Each bearing housing on our cart bolts into a right-angled corner of the frame. Please design that corner. All sizes are from the axle's centre.

Two pads, 270 mm long and 70 wide, are welded to the corner's inner faces: one above the axle, one toward the cart's middle, each face 150 mm away. Each pad runs from 85 mm toward the corner to 185 mm away from it. It is tapped M20 right through on the frame, 155 mm away from the corner, and the tool needs 38 mm of free width behind it, as the pads' middle lies 8 mm nearer the wheel than the corner's middle. The housing's own corner lies at 130 × 103 mm.

A girder web 12 mm thick stands over the upper pad. The frame's end plate is 630 mm out. The bearing pushes up with as much as 116 kN. The floor is 250 mm below the axle, and needs 50 mm of clearance. We use 480 a year.

One strip, bent once, makes both faces and needs no weld in the corner. It is S235, 15 mm thick and 130 mm wide, which leaves 60 mm beyond the pad's width for the welds along its sides: 22 mm toward the wheel and 38 mm away from it.

The inside bend radius is 60 mm. The flats then end 90 mm from the axle's centre lines, just past the pads' ends at 85, and the housing's corner still clears the curve by about 18 mm. Such a radius is also gentle on thick plate.

The upper leg runs on to the end plate. The other goes down 185 mm below the axle, as far as its pad, and stays 65 mm above the floor. Behind each thread is a 38 mm hole, which lets drill and tap run out. It sits in the strip's middle, 8 mm beside the thread, and so clears the 20 mm tap by 19 − 8 − 10 = 1 mm on the wheel's side. The upward load passes through the pad straight into the web over the remaining 232 mm: 116,000 / (12 × 232) = 42 MPa, so the leg hardly bends.

CAD program (FreeCAD, mm):

```python
"""Seat plate. X runs along the cart from its middle, and Y up from 25 below the floor; the axle's centre is at X 2100, Y 275."""

import math

import FreeCAD as App
import Part
from FreeCAD import Vector

AXLE_Y = 4200 / 2
TREAD_R = 250
FLANGE_H = 25
AXLE_Z = TREAD_R + FLANGE_H
DECK_L = 5500
DECK_LIP = 5
PLATE = 15
END_Y = DECK_L / 2 - DECK_LIP - PLATE
SEAT, SEAT_W, SEAT_R, SEAT_Z0 = 150, 130, 60, 90  # SEAT: from the axle to both legs of the seat plate
SEAT_BACK_Y, SEAT_TOP_Z = AXLE_Y - SEAT - PLATE, AXLE_Z + SEAT + PLATE
TAP_ROOM_D = 38  # in the seat plate, behind each pad's thread
FOOT_BOLT = 155

# The folded section, with both bends about one centre
z = -SEAT_W / 2
outer_r = SEAT_R + PLATE
bend = Vector(SEAT_BACK_Y + outer_r, SEAT_TOP_Z - outer_r, z)
diagonal = Vector(-math.sqrt(0.5), math.sqrt(0.5), 0)

p1 = Vector(SEAT_BACK_Y, SEAT_Z0, z)
p2 = Vector(SEAT_BACK_Y, bend.y, z)
p3 = Vector(bend.x, SEAT_TOP_Z, z)
p4 = Vector(END_Y, SEAT_TOP_Z, z)
p5 = Vector(END_Y, SEAT_TOP_Z - PLATE, z)
p6 = Vector(bend.x, SEAT_TOP_Z - PLATE, z)
p7 = Vector(SEAT_BACK_Y + PLATE, bend.y, z)
p8 = Vector(SEAT_BACK_Y + PLATE, SEAT_Z0, z)

section = Part.Wire([
    Part.LineSegment(p1, p2).toShape(),
    Part.Arc(p2, bend + diagonal * outer_r, p3).toShape(),
    Part.LineSegment(p3, p4).toShape(),
    Part.LineSegment(p4, p5).toShape(),
    Part.LineSegment(p5, p6).toShape(),
    Part.Arc(p6, bend + diagonal * SEAT_R, p7).toShape(),
    Part.LineSegment(p7, p8).toShape(),
    Part.LineSegment(p8, p1).toShape(),
])
part = Part.Face(section).extrude(Vector(0, 0, SEAT_W))

for point, direction in [
    (Vector(SEAT_BACK_Y, AXLE_Z - FOOT_BOLT, 0), Vector(1, 0, 0)),
    (Vector(AXLE_Y + FOOT_BOLT, SEAT_TOP_Z, 0), Vector(0, -1, 0)),
]:
    part = part.cut(Part.makeCylinder(TAP_ROOM_D / 2, PLATE, point, direction))

result = part
Part.show(result)
```
